Behind the frame of a foot-worn rope clamp, a flat part has to hold the webbing, 16 mm wide and 1.2 mm thick, that ties the clamp to the boot. Measured from the cam pivot (x to the toe, y up, mm), two 5 mm rivets join it to the frame at (-19, -23) and (2, -22.5), and the pivot's 4.9 mm tail ends in it, under a passing tape, so nothing may stand out there. An ankle tape passes through at (-52.5, -7.8) and another at (13, 1.1), both rising 14° away from the clamp and sewn together behind; the sole strap pulls at (-31, -37.7) with up to 1,470 N, downward and 14° toward the toe, in rain and mud, on 8,000 clamps a year.

Webbing wants a smooth, rounded edge and the sole strap a strong one, so this is 1.5 mm hard-rolled 301 stainless, pierced and blanked, then tumbled.

Each tape gets an 18 x 3.5 mm slot set square to its pull. Below the sole slot a bar 6 mm deep is left. With 1,470 N spread over the tape's 16 mm, in a span of 18 mm, it sees about 430 MPa even with free ends, its rounded edges counted, which hard 301 carries.

The web outside the heel slot narrows to about 2.3 mm. The ankle tapes are sewn to each other behind the plate, so their full tension does not hang on it. But the tape presses on it where it turns through the slot, so this web needs a pull test.

The pivot hole is 5.2 mm with a 90° countersink, 1 mm deep, on the boot side. The tail can be upset into it flush, under the tape. A large window in the middle saves weight.

CAD program (CadQuery, mm):

```python
"""Strap plate. The origin lies 45.5 mm toward the heel from the cam pivot and 3.5 mm above it; z points away from the boot."""

import math

import cadquery as cq

PLAY, EDGE_R = 0.1, 0.4
PIVOT = (45.5, -3.5)
PIVOT_TAIL = 5
PIVOT_SUNK = 1
RIVETS, RIVET_HOLE = [(26.5, -26.5), (47.5, -26)], 5.2  # plain holes that clear the 5 mm rivets to the frame
PLATE_T = 1.5
PLATE = [(-13, 0.5, 7), (15, 2.5, 100), (61, 10, 6), (66.8, -13.5, 6), (57.5, -18, 5), (54, -35, 10), (31, -35, 4), (29, -45.6, 5), (3.8, -51.8, 5), (-1.5, -25.5, 4), (-13, -25.5, 7)]
PLATE_WINDOW = [(2.5, -3.5, 4), (37, 1.5, 4), (40, -18, 5), (2.5, -20, 4)]  # saves weight
TAPE_W = 16
JUNCTION = cq.Vector(8, -15)
SPLAY = 14
HEEL_WAY, INSTEP_WAY, SOLE_WAY = -SPLAY, SPLAY, SPLAY - 90
SLOT_L, SLOT_W, SLOT_R, HEEL_SLOT = TAPE_W + 2, 3.5, 1.2, -15.5
INSTEP_SLOT = 52
SOLE_SLOT = 27


def polar(r, angle):
    return cq.Vector(r * math.cos(math.radians(angle)), r * math.sin(math.radians(angle)))


def outline(corners):
    points = [cq.Vector(x, y) for x, y, _ in corners]
    wire = cq.Workplane("XY")
    for i, (_, _, r) in enumerate(corners):
        corner = points[i]
        back = (points[i - 1] - corner).normalized()
        ahead = (points[(i + 1) % len(points)] - corner).normalized()
        half = back.getAngle(ahead) / 2
        start = corner + back * (r / math.tan(half))
        middle = corner + (back + ahead).normalized() * (r / math.sin(half) - r)
        end = corner + ahead * (r / math.tan(half))
        wire = wire.lineTo(start.x, start.y) if i else wire.moveTo(start.x, start.y)
        wire = wire.threePointArc((middle.x, middle.y), (end.x, end.y))
    return wire.close()


def plate_slot(along, way):
    return (
        cq.Workplane("XY")
        .rect(SLOT_L, SLOT_W)
        .extrude(PLATE_T)
        .edges("|Z")
        .fillet(SLOT_R)
        .rotate((0, 0, 0), (0, 0, 1), way + 90)
        .translate(JUNCTION + polar(along, way))
    )


plate = outline(PLATE).extrude(PLATE_T).cut(outline(PLATE_WINDOW).extrude(PLATE_T))
for along, way in ((HEEL_SLOT, HEEL_WAY), (INSTEP_SLOT, INSTEP_WAY), (SOLE_SLOT, SOLE_WAY)):
    plate = plate.cut(plate_slot(along, way))

plate = plate.faces("|Z").edges().fillet(EDGE_R)
plate = plate.faces(">Z").workplane(origin=(0, 0, 0)).pushPoints(RIVETS).hole(RIVET_HOLE)
plate = (
    plate.faces("<Z")
    .workplane(origin=PIVOT)
    .cskHole(PIVOT_TAIL + 2 * PLAY, PIVOT_TAIL + 2 * (PLAY + PIVOT_SUNK), 90)
)

result = plate
```
